Gripper jaws hang from posts, and each grip bends a post where it meets the sleeve above. This part relieves that corner.

- Sleeve: aluminium, 50 square and 200 long, horizontal, with guide bushings pressed in from its ends.
- Post: aluminium tube 50 x 50 x 5, hanging from the sleeve's middle, which leaves 75 of sleeve on each side.
- One part goes into each of the two corners, in the common middle plane, and is joined permanently.
- Thrust: 1.4 kN per post, along the sleeve, 345 below its underside.
- The life wanted is five million grips.
- The toes of all welds on the gripper's frame and jaws are needle-peened before painting.
- All weight counts toward the robot's payload.
- Four posts to a gripper, 3200 parts a year.

At the sleeve the post sees 1.4 × 0.345 = 0.48 kN m. Its section modulus is 12,300 mm³, so the stress is 39 MPa, right at a weld across the tube. For millions of grips that is worth lowering.

The gusset reaches 60 down the post. Below it the lever is 285 and the stress 32 MPa, about a sixth less. Along the sleeve it runs 45 of the 75 available, so the sleeve's end stays free for pressing in the bushing.

With a post wall of 5, that would still miss the life wanted. The gusset's weld ends on the side of the post that each grip stretches. Handbooks give such a weld end in aluminium 25 MPa for two million loads, which is 18 MPa for five million. Peening adds half, to 28 MPa, and 32 is about 15% too much. So the post's designer is asked for a wall of 8 instead of 5. The section modulus is then 16,400 mm³ and the stress below the gusset 24 MPa, which meets the life wanted, for 0.2 kg more per post. The gusset is needed all the same: without it, even the thicker post would see 29 MPa at the sleeve. The post stays 50 square outside, so the gusset fits it unchanged.

It is a plain piece of 8 mm plate, 45 x 60, laser-cut from 6061 like the tubes it is welded to. Its outer corner, which faces hands and hoses, is rounded to 10. It has no left or right, so the same piece fits both corners of every post.

CAD program (build123d, mm):

```python
"""Post gusset. The origin is the corner between sleeve and post: x runs along the sleeve, and y down the post."""

import math
from typing import NamedTuple
from build123d import *

def remove(*solids):
    add(list(solids), mode=Mode.SUBTRACT)


def machine(*cuts):
    remove(*(solid for cut in cuts for solid in cut.solids()))


def corners(points):
    """The circles (x, y, r) that round the corners (x, y, radius) of an anticlockwise polygon; r is negative in a hollow corner."""
    circles = []
    for before, here, after in zip(points[-1:] + points[:-1], points, points[1:] + points[:1]):
        p = Vector(here[:2])
        a, b = (p - Vector(before[:2])).normalized(), (Vector(after[:2]) - p).normalized()
        r = math.copysign(here[2] if len(here) > 2 else 0, a.cross(b).Z)
        centre = p + Vector(-a.Y - b.Y, a.X + b.X) * (r / (1 + a.dot(b)))
        circles.append((centre.X, centre.Y, r))
    return circles


def belt(circles, inset=0.0):
    """The outline that runs anticlockwise round the circles, on their common tangents."""
    circles = [(Vector(x, y), r - inset) for x, y, r in circles]
    normals, edges = [], []
    for (a, ra), (b, rb) in zip(circles, circles[1:] + circles[:1]):
        normals.append(math.atan2((b - a).Y, (b - a).X) - math.acos((ra - rb) / (b - a).length))
    for k, (centre, r) in enumerate(circles):
        after, r_after = circles[(k + 1) % len(circles)]
        swing = (normals[k] - normals[k - 1]) % math.copysign(math.tau, r)
        ways = [Vector(math.cos(t), math.sin(t)) for t in (normals[k - 1], normals[k - 1] + swing / 2, normals[k])]
        if r:
            edges.append(Edge.make_three_point_arc(*(centre + way * r for way in ways)))
        edges.append(Edge.make_line(centre + ways[2] * r, after + ways[2] * r_after))
    return Wire(edges)


def outline(points):
    return Face(belt(corners(points)))


class Plate(NamedTuple):
    """A flat piece on z = 0: its outline, the holes (places, diameter) that are cut with it, and those drilled afterwards."""

    shape: Face
    thickness: float
    holes: tuple = ()
    drilled: tuple = ()

    def blank(self):
        with BuildSketch() as sketch:
            add(self.shape)
            for at, d in self.holes:
                with Locations(*at):
                    Circle(d / 2, mode=Mode.SUBTRACT)
        return sketch.sketch.face()


POST_GUSSET = Plate(outline([(0, 0), (45, 0), (45, 60, 10), (0, 60)]), 8)
sizes = POST_GUSSET

with BuildPart() as part:
    extrude(sizes.blank(), sizes.thickness, dir=(0, 0, 1))
    if sizes.drilled:
        machine(*sizes.drilled)

result = part.part
```
